This is the lid over the batteries of a delivery drone, opened by hospital staff at every change; 100 a year. Datum: a point on the centreline of the hood's roof, x aft, z up. From there the roof falls 14° aft.

- **To cover:** packs from x = 70 to 250, 85 mm to each side, tops at z = -12. A clamp stud at x = 160 reaches z = 5.5.
- **To surround:** a raised edge on the roof, 8 mm high, 32 to 282 mm along the slope and 102 mm to each side.
- **Seal:** lies on the roof; the rim should stand 2 mm above it.
- **Hinges:** two level straps at z = 9.7, y = ±55, riveted at x = 18 and 34 with 3 mm rivets.
- **Fastener:** one quarter-turn stud, 311 mm along the slope, needing a 9 mm hole.
- **Limit:** a parachute case stands at x = 326.

Expect rain, sun, -20 to 55 °C and a 60 km/h wind, about 12 N of lift.

The packs stand level while the roof falls away, so a flat lid can't cover them. I make it a hollow wedge: the rim follows the roof and the top is level, at z = 9.7. Its underside clears the clamp stud by 3 mm, and the hinge straps lie flat on it.

At 100 a year I vacuum-form it in ASA, which stands sunlight, with a 1.2 mm skin. Forming needs draft and soft edges. The sides lean in about 6°, front and back more, and the top edge has a 7 mm radius.

The rim is 300 mm long and widens from 218 to 242 mm, which clears the raised edge all round. A tongue, 36 mm wide and 6 mm high, carries the stud's hole and ends 324 mm along the slope, short of the parachute case.

One stud at the back and a thin skin press the seal only lightly at the front. The raised edge has to keep out what passes.

CAD program (build123d, mm):

```python
"""Battery lid, drawn on its rim: x runs aft along the slope, z square to the roof, and the origin lies 2 mm above the brief's datum.

ROOF, LID and the hinges are placed on the aircraft, where that datum is at x = -160, z = 464.
"""

import functools
import math
from build123d import *

BOTH = (-1, 1)
RIVET_HOLE = 3.1
PRINT_PLAY = 0.3
FERRULE_HOLE = 9
SKIN = 1.2
HOOD_TOP_Z = 464
LID_FRONT_X, LID_SLOPE, LID_LENGTH, LID_HALF_FRONT, LID_HALF_REAR, LID_NOSE, LID_CREST_X = -160, 14, 300, 109, 121, 8, 256
LID_GAP = 2
LID_TOP_Z = HOOD_TOP_Z + (LID_GAP + LID_NOSE) * math.cos(math.radians(LID_SLOPE))
TONGUE_END, TONGUE_WIDTH, TONGUE_HEIGHT, LID_STUD_X = 324, 36, 6, 311
LID_HINGE_X = -186
LID_HINGE_Y = 55
KNUCKLE_R = 3
LEAF = 2
LID_HINGE_Z = HOOD_TOP_Z + LEAF + KNUCKLE_R + PRINT_PLAY
STRAP_RIVETS = [(44, 0), (60, 0)]
DOWN = (0, 0, -1)


def slope(degrees):
    return math.tan(math.radians(degrees))


def outline(corners):
    """A face through the corners (x, y) or (x, y, radius)."""
    with BuildSketch() as sketch:
        Polygon(*[(x, y) for x, y, *_ in corners], align=None)
        for x, y, *radius in corners:
            if any(radius):
                fillet(sketch.vertices().sort_by_distance((x, y, 0))[0], radius[0])
    face = sketch.face()
    return face if face.normal_at().Z > 0 else -face


def mirrored(half):
    """The corners on +y, followed by their mirror images."""
    return half + [(p[0], -p[1], *p[2:]) for p in reversed(half) if p[1]]


def spot(place, x=0, y=0, z=0):
    return [round(v, 3) for v in (place * Pos(x, y, z)).position]


def way(place, x=0, y=0, z=0):
    return [round(v, 6) for v in (place * Pos(x, y, z)).position - place.position]


ROOF = Pos(LID_FRONT_X, 0, HOOD_TOP_Z) * Rot(0, LID_SLOPE, 0)
LID = ROOF * Pos(0, 0, LID_GAP)
LID_HINGES = [Pos(LID_HINGE_X, s * LID_HINGE_Y, LID_HINGE_Z) for s in BOTH]


def drill_skin(holes):
    add([Solid.make_cylinder(d / 2, 3 * SKIN, Plane(at, z_dir=along).offset(-SKIN)) for d, at, along in holes], mode=Mode.SUBTRACT)


def lid_section(front, rear, lean, inset):
    return outline(mirrored([(rear - inset * 1.2, LID_HALF_REAR - lean - inset, 24 - inset), (front + inset, LID_HALF_FRONT - lean - inset, 16 - inset)]))


def tongue_section(inset):
    with BuildSketch() as plan:
        with Locations((TONGUE_END - TONGUE_WIDTH, 0)):
            RectangleRounded(2 * (TONGUE_WIDTH - inset), TONGUE_WIDTH - 2 * inset, 12 - inset)
    return plan.face()


@functools.cache
def lid_form(inset=0):
    """The lid as a full wedge on its rim, with a low tongue at the back for its fastener."""
    crest = LID_NOSE + LID_CREST_X * slope(LID_SLOPE) + 1
    with BuildPart() as tongue:
        extrude(tongue_section(inset), TONGUE_HEIGHT - inset, taper=10)
        fillet(tongue.faces().sort_by(Axis.Z)[-1].edges(), 3.5 - inset)
    with BuildPart() as form:
        loft([lid_section(0, LID_LENGTH, 0, inset), Pos(0, 0, crest) * lid_section(20, LID_CREST_X, 8, inset)], ruled=True)
        split(bisect_by=Plane(Pos(0, 0, LID_NOSE) * Rot(0, -LID_SLOPE, 0)).offset(-inset), keep=Keep.BOTTOM)
        fillet(form.faces().filter_by(lambda face: face.normal_at().Z > 0.9).edges(), 7 - inset)
        add(tongue.part)
    return form.part


def lid_holes():
    rivets = [LID.inverse() * hinge * Pos(x, y, LID_TOP_Z - LID_HINGE_Z) for hinge in LID_HINGES for x, y in STRAP_RIVETS]
    return [(RIVET_HOLE, spot(place), way(place, z=-1)) for place in rivets] + [(FERRULE_HOLE, (LID_STUD_X, 0, TONGUE_HEIGHT), DOWN)]


with BuildPart() as lid:
    add(lid_form())
    add(lid_form(SKIN), mode=Mode.SUBTRACT)
    drill_skin(lid_holes())

result = lid.part
```
